- Removable top of a sealed outdoor splice box, −40 to +65 °C.
- Datum: joint face centre; y lengthwise, z up.
- Gasket 3 × 4 mm, nibs 5.4 across, on a 137 × 348 rectangle, R8; squeeze its height 25% against the lower shell's like gasket, which it meets on the joint face.
- Ports at the −y end (far end turned 180°): x −34.5, 22.5, 44.5; plugs 23, 18, 16; collars 3.7 thick, |y| 171–194, the last two joined at x 34 by a web 4 wide and 6.5 high; plug rims |y| 165–167, 1.6 proud.
- M5 bolts, 800 N each: (±76.5, ±34), (±76.5, ±89), (0, ±182), (±69, ±189); threads end at z 9.5; ISO 4032 nuts.
- Dowels Ø4 × 2.5: (12, 189), (−12, −189).
- Buckles at (±87, 0): links 15 wide; cams press down at z 2.5, 180 N.
- Trays inside: 125 × 170, to z 35.1; lid beams to z 40 at |y| 71–78; a hook to z 36.7 at y 52–57; a strap to z 36.3 within |y| 8.
- 100 kPa inside; 2,000 N on 100 mm of roof.
- Mould without slides; 30,000 yearly.

Pressure and crush both bend a flat roof, so stiffness leads. The shell is black polycarbonate, injection moulded, with 3.5 mm walls. Ten fins cross the outside at 27.5 mm pitch. Under the inner eight, ribs reach down to z 36, which clears the trays by 0.9 mm and passes either side of the lid's beams.

With no slides, everything opens along z. The ports are half-round channels with ridged seats and a groove for the plug's rim. Most faces have 1 degree of draft.

The gasket groove is 5 wide and 3 deep, so 4 mm of rubber loses 1. Nuts sit on 4.5 mm of plastic in hexagonal pockets, where three small ribs grip them. Gussets beside the side bolts keep the flange from rolling.

One dowel hole is round and the other a slot with 1 mm of float each way, for differences in moulded length. The buckle ledges are 2.5 mm thick, with a 0.6 mm lip that keeps the cams on. An ear on one side carries no load.

The model, in build123d:

```python
"""Upper shell."""

from functools import cache
from math import radians, tan
from build123d import *

LENGTH, WIDTH, HEIGHT = 400, 200, 110
SPLIT = HEIGHT / 2  # top of the fins above the joint face, which is z = 0
DRAFT = 1
LEAN = tan(radians(DRAFT))
SHUT_OFF = 3  # the draft where steel shuts on steel
SHUT_LEAN = tan(radians(SHUT_OFF))
WALL, RIB = 3.5, 3
CORNER_R, ROOT_R = WALL / 2, 0.9  # inside corners between walls, and at the roots of ribs
BODY_X, RIDGE_X, ROOF_Z, ROOF_SLOPE, SHOULDER_R = 68, 28.5, 53, 11, 5
NOTCH_R, WELL_R = 0.6, 0.4  # take the notch out of combs and groove, and out of the wells, which stay crisp
FINS, FIN_PITCH, FIN_X, FIN_ROOT, FIN_R = 10, 27.5, 71, 4, 6
FIN_Y = FIN_PITCH * (FINS - 1) / 2
STEP_Y, STEP_Z, BAY_Z, PANEL_DEPTH = 163, 39.5, 47, 2.5
END_Y, END_X, END_Z, END_RIDGE_X, WEB_X, WEB_Z = 197, 62, 31.5, 32, 20, 33.5
FLANGE_X, FLANGE, LUG_Z, LUG_Y, LUG_R = 76.5, 4.5, 9.5, 178, 8
LUG_SLOT, LUG_PITS, LUG_PIT_DEPTH = (68.5, 181), [(62, 193.5), (61.5, 187)], 3  # coring under each corner lug
RAIL_X, COMB_Z, COMB_PITCH, COMB_TEETH = 71.5, 12, 6.7, 8
BOSS_Y, BOSS_D, BOSS_Z = 182, 17.5, 20
HALF_RING_D, HALF_RING_Z = 15, 17.5
HUMP_FOOT_R = 5  # leaves no knife edge of steel between the outer hump and its web
FLOOR_RIB, FLOOR_RIB_Z = 2.4, 36  # ties roof to side walls against 1 bar inside
DOWEL_X, DOWEL_Y, DOWEL_D, DOWEL_H, DOWEL_FLOAT = 12, 189, 4, 2.5, 1  # the far dowel floats so much each way in a slot
EAR_X, EAR_Y, EAR_Z, EAR_T, EAR_WALL = WIDTH / 2, 14, 30, 9, 2.5
EAR_POCKETS = [(-95, 4.5), (-85, 11)]  # x, width
SPRUE_D = 6  # a pad in the middle of the roof, under the label
PORTS = [(-34.5, 24.5, 23, 38, 0), (22.5, 19.5, 18, 33, 0), (44.5, 18.5, 16, 32, 3)]
BEADS = [(-34.5, 33, 33), (33.25, 49.5, 31)]  # x, length, height
BEAD = 4
COLLAR_Y = 194
COLLAR_L = 23
COLLAR_WALL = 3
BULGE = 1
WAIST_X = 34
WAIST_W = 4
WAIST_H = 11
PORT_TEETH, TOOTH_PITCH, TOOTH_H = 2, 6, 2
PLUG_Y = 165
PLUG_WALL = 2
PLAY = 0.3
SEAL_X = 68.5
SEAL_Y = 174
SEAL_R = 8
GROOVE_W, GROOVE_DEPTH, RIM_Z = 5, 3, 6  # squeezes the pair by 2, or 25%, and is 84% full
BOLT_HOLE = 5.5
NUT_AF, NUT_H, NUT_SEAT, NUT_BORE = 8, 4.7, 4.5, 10
CRUSH_D, CRUSH = 1.6, 0.15  # three ribs in each pocket grip the ISO 4032 nut
WASHER_SEAT = 5.5
CORNER_BOLTS = [(i * 69, j * 189) for j in (-1, 1) for i in (-1, 1)]
PORT_BOLTS = [(0, -BOSS_Y), (0, BOSS_Y)]
SIDE_BOLT_X, SIDE_BOLT_YS, SIDE_LUG_R = 76.5, (34, 89), 6.8
GUSSET_X, GUSSET_Z, GUSSET_OFF = 82, 36, 7.25  # gussets beside the bolts keep the flange from rolling
GUSSET_YS = [SIDE_BOLT_YS[k] + s * GUSSET_OFF for k, s in ((0, 1), (1, -1), (1, 1))]
SIDE_BOLTS = [(i * SIDE_BOLT_X, j * y) for y in SIDE_BOLT_YS for j in (-1, 1) for i in (-1, 1)]
BOLTS = SIDE_BOLTS + PORT_BOLTS + CORNER_BOLTS
NUTS = [Location(at, 30 * (at in SIDE_BOLTS)) for at in BOLTS]
PIVOT_X = 87
LEDGE_X = 91.5
LEDGE_T = 2.5
CHEEK_Z = 11
LIP_W, LIP_H, LIP_LAND = 1.5, 0.6, 0.5  # keeps the cams on the ledge, and leads them in
LINK_ROOM = 3.5
LINK_W = 15
LINK_R = 4


def under_roof(ridge, *stations):
    """All that lies under a roof with a flat middle and two slopes, which runs through the stations (y, z)."""
    eaves = (FLANGE_X - ridge) * tan(radians(ROOF_SLOPE))
    with BuildPart() as roof:
        for (y0, z0), (y1, z1) in zip(stations, stations[1:]):
            with BuildSketch(Plane.XZ.offset(-y0)):
                Polygon((-FLANGE_X, z0 - HEIGHT), (FLANGE_X, z0 - HEIGHT), (FLANGE_X, z0 - eaves), (ridge, z0), (-ridge, z0), (-FLANGE_X, z0 - eaves), align=None)
            way = Vector(0, y1 - y0, z1 - z0)
            extrude(amount=way.length, dir=way)
    return roof.part


def drafted(plan, z0, z1, draft=DRAFT):
    """The plan, full size at z0 and narrower at z1."""
    with BuildPart() as block:
        extrude(plan, amount=abs(z1 - z0), dir=(0, 0, 1), taper=draft)
        if z1 < z0:
            mirror(about=Plane.XY, mode=Mode.REPLACE)
    return Pos(0, 0, z0) * block.part


def pad(x0, x1, y0, y1, z0, z1, draft=DRAFT):
    with BuildSketch() as plan, Locations(((x0 + x1) / 2, (y0 + y1) / 2)):
        Rectangle(x1 - x0, y1 - y0)
    return drafted(plan.sketch, z0, z1, draft)


def peg(d, z0, z1, draft=DRAFT):
    with BuildSketch() as plan:
        Circle(d / 2)
    return drafted(plan.sketch, z0, z1, draft)


def inside_corners(hollow):
    """The edges of a hollow that become inside corners of the shell."""
    return hollow.edges().filter_by(lambda e: e.center().Z > 1 and not e.is_interior)


def oval(length, height, mode=Mode.ADD):
    return SlotOverall(length, height, mode=mode) if length > height else Circle(height / 2, mode=mode)


def comb(y0, y1, first, teeth):
    """A length of flange rail with its stiffening teeth."""
    with BuildPart() as rail:
        add(pad(RAIL_X - RIB / 2, RAIL_X + RIB / 2, y0, y1, 0, COMB_Z))
        with Locations([(0, first + k * COMB_PITCH) for k in range(teeth)]):
            add(pad(RAIL_X, FLANGE_X, -RIB / 2, RIB / 2, 0, COMB_Z))
        add(pad(RAIL_X, FLANGE_X, first - RIB / 2, y1, 0, FLANGE))
        fillet(rail.edges().filter_by(lambda e: e.is_interior), NOTCH_R)
    return rail.part


def seal_path(width):
    with BuildSketch() as band:
        RectangleRounded(2 * SEAL_X + width, 2 * SEAL_Y + width, SEAL_R + width / 2)
        RectangleRounded(2 * SEAL_X - width, 2 * SEAL_Y - width, SEAL_R - width / 2, mode=Mode.SUBTRACT)
    return band.sketch


def groove():
    with BuildPart() as slot:
        extrude(seal_path(GROOVE_W), amount=GROOVE_DEPTH)
        fillet(slot.edges().group_by(Axis.Z)[-1], NOTCH_R)
    return slot.part


def wells():
    """Three wells between the four webs, over the humps of the channels and the bolt boss."""
    def side(y):
        return END_X + (BODY_X - END_X) * (y + END_Y) / (END_Y - STEP_Y) - RIB

    front = -END_Y + RIB
    with BuildSketch() as plan:
        Polygon((-side(front), front), (side(front), front), (side(0), 0), (-side(0), 0), align=None)
        with GridLocations(2 * WEB_X, 0, 2, 1):
            Rectangle(RIB, LENGTH, mode=Mode.SUBTRACT)
    with BuildPart() as hollow:
        add(drafted(plan.sketch, WEB_Z, 0, DRAFT / 2))
        add(pad(-WIDTH, WIDTH, -STEP_Y, STEP_Y, 0, SPLIT), mode=Mode.SUBTRACT)
        with BuildSketch(Plane.XZ) as floor:
            Rectangle(WIDTH, 2 * FLANGE)
            for x, _, _, hump, _ in PORTS:
                with Locations((x, 0)):
                    Circle(hump / 2)
            fillet(floor.vertices().filter_by_position(Axis.X, PORTS[2][0], BODY_X), HUMP_FOOT_R)
        extrude(amount=END_Y, mode=Mode.SUBTRACT)
        add([Pos(0, -BOSS_Y) * peg(BOSS_D, 0, BOSS_Z), pad(-RIB / 2, RIB / 2, -END_Y, 0, 0, BOSS_Z)], mode=Mode.SUBTRACT)
        fillet(inside_corners(hollow).filter_by_position(Axis.Z, 0, WEB_Z - 1), WELL_R)
    return hollow.part


def port_block():
    """The block round the channels, before its wells are sunk, and the port beads."""
    back = -STEP_Y + 2
    with BuildPart() as block:
        with BuildSketch():
            Polygon((-END_X, -END_Y), (END_X, -END_Y), (BODY_X, -STEP_Y), (BODY_X, back), (-BODY_X, back), (-BODY_X, -STEP_Y), align=None)
        extrude(amount=SPLIT, taper=DRAFT)
        add(under_roof(END_RIDGE_X, (-END_Y, END_Z), (back, WEB_Z)), mode=Mode.INTERSECT)
        with BuildSketch(Plane.XZ.offset(END_Y - 1)):
            for x, length, height in BEADS:
                with Locations((x, 0)):
                    oval(length, height)
                    oval(length - 2 * BEAD, height - 2 * BEAD, Mode.SUBTRACT)
        extrude(amount=LENGTH / 2 - END_Y + 1)
        fillet(block.edges().group_by(Axis.Y)[0], BEAD / 2 - 0.2)
        split(bisect_by=Plane.XY)
    return block.part


def bay():
    """The lower, framed part of the roof between the port block and the first fin."""
    def top(x, y):
        return STEP_Z + (BAY_Z - STEP_Z) * (y + STEP_Y) / (STEP_Y - FIN_Y) - max(abs(x) - RIDGE_X, 0) * tan(radians(ROOF_SLOPE))

    outer, front = BODY_X - WALL, -STEP_Y + RIB
    with BuildPart() as roof:
        add(pad(-BODY_X, BODY_X, -STEP_Y, 0, 0, SPLIT))
        add(under_roof(RIDGE_X, (-STEP_Y, STEP_Z), (-FIN_Y, BAY_Z)), mode=Mode.INTERSECT)
        for x0, x1 in ((-outer, -RIDGE_X), (RIB - RIDGE_X, RIDGE_X - RIB), (RIDGE_X, outer)):
            panel = Wire.make_polygon([(x, y, top(x, y) - PANEL_DEPTH) for x, y in ((x0, front), (x1, front), (x1, -FIN_Y), (x0, -FIN_Y))])
            extrude(Face(panel), amount=2 * PANEL_DEPTH, dir=(0, 0, 1), mode=Mode.SUBTRACT)
    return roof.part


def channel(mouth, plug):
    """A port's room, along y: mouth, toothed seat for the collar, and a groove for the plug's rim."""
    crest, neck = plug / 2 + COLLAR_WALL, plug / 2 + PLAY
    root, back, rim, inner = crest + TOOTH_H, -COLLAR_Y + COLLAR_L, -PLUG_Y - PLUG_WALL, WALL + 1 - STEP_Y
    teeth = [(r, -COLLAR_Y + k * TOOTH_PITCH + dy) for k in range(1, PORT_TEETH + 1) for r, dy in ((root, -1.5), (crest, -0.7), (crest, 0.7), (root, 1.5))]
    with BuildPart() as room:
        with BuildSketch():
            Polygon((0, -END_Y - 1), (mouth / 2, -END_Y - 1), (mouth / 2, -COLLAR_Y - 0.3), (root, -COLLAR_Y), *teeth, (root, back - 7), (crest, back - 6), (crest, back + BULGE), (neck, back + BULGE + 0.3),
                    (neck, rim - 0.4), (root, rim - 0.2), (root, -PLUG_Y + 0.2), (neck, -PLUG_Y + 0.4), (neck, -PLUG_Y + 2.6), (root, -PLUG_Y + 3), (root, inner), (0, inner), align=None)
        revolve(axis=Axis.Y)
    return room.part


@cache
def room():
    """The inside of a shell, with a floor rib under each inner fin."""
    low, x, y = PANEL_DEPTH + WALL, BODY_X - WALL, STEP_Y - WALL
    stations = [(-STEP_Y, STEP_Z - low), (-FIN_Y + 1.5, BAY_Z - low), (-FIN_Y + 3, ROOF_Z - WALL)]
    with BuildPart() as inside:
        add(pad(-x, x, -y, y, 0, SPLIT))
        add(under_roof(RIDGE_X, *stations, *[(-y, z) for y, z in reversed(stations)]), mode=Mode.INTERSECT)
        fillet([e for e in inside_corners(inside) if abs(abs(e.center().X) - RIDGE_X) > 1], CORNER_R)
        with GridLocations(0, FIN_PITCH, 1, FINS - 2):
            add(pad(-BODY_X, BODY_X, -FLOOR_RIB / 2, FLOOR_RIB / 2, SPLIT, FLOOR_RIB_Z), mode=Mode.SUBTRACT)
        fillet(inside.edges(Select.NEW).filter_by_position(Axis.Z, FLOOR_RIB_Z + 1, SPLIT), ROOT_R)
    return inside.part


def flange_side():
    """What stands on the flange along one side: rails, bolt lugs and the buckle's ledge."""
    with BuildPart() as gusset:
        add(pad(BODY_X - 2, GUSSET_X, -RIB / 2, RIB / 2, 0, GUSSET_Z))
        with BuildSketch(Plane.XZ):
            Polygon((BODY_X - 2, GUSSET_Z), (GUSSET_X, LUG_Z - 1), (GUSSET_X, GUSSET_Z), align=None)
        extrude(amount=RIB, both=True, mode=Mode.SUBTRACT)
    with BuildPart() as side:
        add(comb(-LUG_Y, -FIN_Y, -LUG_Y, COMB_TEETH))
        add(pad(RAIL_X - RIB / 2, RAIL_X + RIB / 2, -FIN_Y - 1, -FIN_PITCH / 2, 0, LUG_Z))  # the rail runs on between the bolts
        with BuildSketch(), Locations([at for at in SIDE_BOLTS if at[0] > 0 > at[1]]):
            Circle(SIDE_LUG_R)
            Rectangle(SIDE_BOLT_X - RAIL_X, 2 * SIDE_LUG_R, align=(Align.MAX, Align.CENTER))
        extrude(amount=LUG_Z, taper=DRAFT)
        with Locations([(0, -y) for y in GUSSET_YS]):
            add(gusset.part)
        add(pad(BODY_X - 1, LEDGE_X, (-FIN_PITCH - FIN_ROOT) / 2, (FIN_ROOT - FIN_PITCH) / 2, 0, CHEEK_Z))
        mirror(about=Plane.XZ)
        add(pad(BODY_X - 1, LEDGE_X, -FIN_PITCH / 2, FIN_PITCH / 2, 0, LEDGE_T))
    return side.part


def link_slot():
    return pad(PIVOT_X - LINK_R - LINK_ROOM, WIDTH, -LINK_W / 2 - 0.5, LINK_W / 2 + 0.5, CHEEK_Z, 0)


@cache
def half_shell():
    """What both shells share, standing on the joint face, before the room is hollowed out."""
    eaves = ROOF_Z - (BODY_X - RIDGE_X) * tan(radians(ROOF_SLOPE))
    with BuildPart() as fin:
        add(pad(-FIN_X, FIN_X, -FIN_ROOT / 2, FIN_ROOT / 2, 0, SPLIT))
        fillet(fin.edges().filter_by(Axis.Y).group_by(Axis.Z)[-1], FIN_R)
    with BuildPart() as hollows:
        with PolarLocations(0, 2):
            add([Pos(x, 0) * channel(mouth, plug) for x, mouth, plug, _, _ in PORTS])
            with Locations((WAIST_X, COLLAR_L / 2 - COLLAR_Y)):
                Box(WAIST_W, COLLAR_L, WAIST_H)
        add(groove())
        with Locations(BOLTS):
            add(peg(BOLT_HOLE + 0.2, WASHER_SEAT, 0))
        for (x, y), core in ((LUG_SLOT, pad(-5.5, 5.5, -RIB / 2, RIB / 2, 0, WASHER_SEAT)), *[(at, peg(RIB, 0, LUG_PIT_DEPTH)) for at in LUG_PITS]):
            with GridLocations(2 * x, 2 * y, 2, 2):
                add(core)
    with BuildPart() as shell:
        with BuildSketch():  # flange, with a lug at each corner
            RectangleRounded(2 * FLANGE_X, 2 * END_Y, LUG_R)
        extrude(amount=LUG_Z, taper=DRAFT)
        add(pad(-WIDTH, WIDTH, -LUG_Y, LUG_Y, LUG_Z, FLANGE), mode=Mode.SUBTRACT)
        with BuildSketch(Plane.XZ) as section:
            Polygon((-BODY_X, 0), (BODY_X, 0), (BODY_X - eaves * LEAN, eaves), (RIDGE_X, ROOF_Z), (-RIDGE_X, ROOF_Z), (eaves * LEAN - BODY_X, eaves), align=None)
            fillet(section.vertices().group_by(Axis.Y)[1], SHOULDER_R)
        extrude(amount=FIN_Y, both=True)
        with PolarLocations(0, 2):
            add([bay(), port_block()])
        add(pad(-RAIL_X, RAIL_X, -LUG_Y - 1, LUG_Y + 1, 0, RIM_Z))
        foot = shell.edges().filter_by_position(Axis.Z, RIM_Z - 0.1, RIM_Z + 0.1).filter_by_position(Axis.X, -BODY_X, BODY_X)
        fillet(foot.filter_by(lambda e: e.length > LUG_R), CORNER_R)  # where the side walls stand on the flange
        with GridLocations(0, FIN_PITCH, 1, FINS):
            add(fin.part)
        with PolarLocations(0, 2):
            add([pad(RIDGE_X - RIB - 0.3, RIDGE_X, -FIN_Y, FIN_Y, ROOF_Z - 1, SPLIT), flange_side()])
            add(wells(), mode=Mode.SUBTRACT)
            add(Pos(PORTS[2][0], -STEP_Y) * (peg(HALF_RING_D, 0, HALF_RING_Z) - peg(HALF_RING_D - 5, HALF_RING_Z, 0)))
        extrude(seal_path(GROOVE_W + RIB), amount=RIM_Z)  # a ridge over the groove
        add(peg(SPRUE_D, ROOF_Z - 1, SPLIT))
        add(hollows.part, mode=Mode.SUBTRACT)
    return shell.part


def ear_block(x0, x1, depth, top):
    """A block whose front lies in the ear's, which leans further than its other faces."""
    front = Plane(origin=(0, EAR_Y, 0), z_dir=(0, 1, -SHUT_LEAN))
    return pad(x0, x1, 0, EAR_Y + depth, 0, top).split(front)


def ear_pockets():
    """Two pockets in the ear's front, cored from the joint face."""
    return [ear_block(x - w / 2, x + w / 2, EAR_T - EAR_WALL, EAR_Z - EAR_WALL) for x, w in EAR_POCKETS]


def nut_pocket():
    """For an ISO 4032 M5 nut, which is pressed in between three ribs."""
    with BuildSketch() as hexagon:
        RegularPolygon((NUT_AF + PLAY) / 2, 6, major_radius=False)
    with BuildPart() as pocket:
        add(drafted(hexagon.sketch, LUG_Z, NUT_SEAT, DRAFT / 2))
        with PolarLocations((NUT_AF + CRUSH_D) / 2 - CRUSH, 3, 30):
            add(peg(CRUSH_D, NUT_SEAT, LUG_Z - 1, DRAFT / 2), mode=Mode.SUBTRACT)
    return pocket.part


with BuildPart() as ear:
    add(ear_block(-EAR_X, 1 - BODY_X, EAR_T, EAR_Z))
    fillet(ear.edges().filter_by(Axis.Y).group_by(Axis.Z)[-1].sort_by(Axis.X)[0], FIN_R)
    add(pad(-FLANGE_X - 1, 0, 0, EAR_Y + EAR_T - RIB, EAR_Z, 0), mode=Mode.SUBTRACT)
    add(groove(), mode=Mode.SUBTRACT)
with BuildSketch() as dowel_holes:
    for side, length in ((-1, 0), (1, 2 * DOWEL_FLOAT)):
        with Locations(Location((side * DOWEL_X, side * DOWEL_Y), 90)):
            oval(DOWEL_D + PLAY + length, DOWEL_D + PLAY)
with BuildPart() as cores:
    add([room(), *ear_pockets(), drafted(dowel_holes.sketch, 0, DOWEL_H + PLAY)])
    with Locations(NUTS):
        add(nut_pocket())
    with PolarLocations(0, 2):
        add([link_slot(), Pos(0, BOSS_Y) * peg(NUT_BORE, BOSS_Z, NUT_SEAT + NUT_H)])
with BuildPart() as lips:
    with BuildSketch(Plane.XZ), Locations((LEDGE_X - LIP_W, LEDGE_T)):
        Polygon((0, 0), (LIP_W - LEDGE_T * LEAN, 0), (LIP_LAND, LIP_H), (0, LIP_H), align=None)
    extrude(amount=FIN_PITCH / 2, both=True)
    mirror(about=Plane.YZ)
with BuildPart() as shell:
    add([half_shell(), ear.part, lips.part])
    add(cores.part, mode=Mode.SUBTRACT)

result = shell.part
```
